At the lower end of a jack's ram, something has to keep the ram central in its 65 mm steel bore. Take the ram's lower end as datum. The ram there is a 50 mm stub, 11.5 mm long up to a shoulder, and the ram must come to rest on the stub itself. A groove from 1.2 to 2.8 mm takes a flat snap ring, 53.1 mm outside when seated and 54.6 mm while it slides over the stub. A cup seal, 55 by 65 mm, sits just above the shoulder, and 53.6 MPa oil must reach it from below. The load, 178 kN, may stand 10 mm off centre; the upper guide's middle is then 34.5 mm up. Sliding is slow and oiled, with friction of about 0.1. We need 3,000 a year.

The tilting moment is 178 kN × 10 mm = 1,780 N·m. With 28.6 mm between the middles of the two guides, this one takes 62 kN. Phosphor bronze slides on the steel bore without scoring it, so I turn a ring from it.

It is 11 mm long, which leaves the stub 0.5 mm proud to land first. Less its chamfers it bears on 65 × 9.7 mm, at 99 MPa. Its seat on the stub is shorter, 7.7 mm, and sees 162 MPa; that needs a test.

The bore is 49.92 mm for a press fit that centres it. Friction can drag it down with about 6 kN, which I leave to the snap ring. A recess 55 mm wide and 2.5 mm deep lets that ring spread over the stub and then sinks it.

Pressing swells the ring by about 0.06 mm, so the outside is made 64.86 mm to run with 0.08 mm of play. Two 2 mm holes, 59 mm apart, feed oil to the seal.

The part in FreeCAD (millimetres):

```python
"""Guide foot. z = 0 is its lower face, 0.5 mm above the ram's lower end."""

import FreeCAD as App
import Part
from FreeCAD import Vector

EDGE = 0.5  # usual chamfer
BORE = 65
RAM_EDGE = 0.8
STUB_D = 50
PRESS = 0.08
FOOT_L, FOOT_GROWTH, RUNNING = 11, 0.06, 0.08  # the foot swells when pressed on
FOOT_HOLE, FOOT_HOLES_APART = 2, 59  # let the oil through to the cup seal
FOOT_RECESS = (55, 2.5)  # takes the snap ring as it spreads over the stub
FOOT_D = BORE - RUNNING - FOOT_GROWTH

foot = Part.makeCylinder(FOOT_D / 2, FOOT_L).cut(
    Part.makeCylinder((STUB_D - PRESS) / 2, FOOT_L)
)
top_edges = [e for e in foot.Edges if e.BoundBox.ZMin > FOOT_L - 0.01]
foot = foot.makeChamfer(RAM_EDGE, top_edges)
lower_rim = [
    e for e in foot.Edges
    if e.BoundBox.ZMax < 0.01 and e.BoundBox.XMax > STUB_D / 2 + 1
]
foot = foot.makeChamfer(EDGE, lower_rim)

recess = Part.makeCylinder(FOOT_RECESS[0] / 2, FOOT_RECESS[1])
holes = [
    Part.makeCylinder(FOOT_HOLE / 2, FOOT_L, Vector(x, 0, 0))
    for x in (-FOOT_HOLES_APART / 2, FOOT_HOLES_APART / 2)
]
foot = foot.cut(recess)
for hole in holes:
    foot = foot.cut(hole)

result = foot
Part.show(result)
```
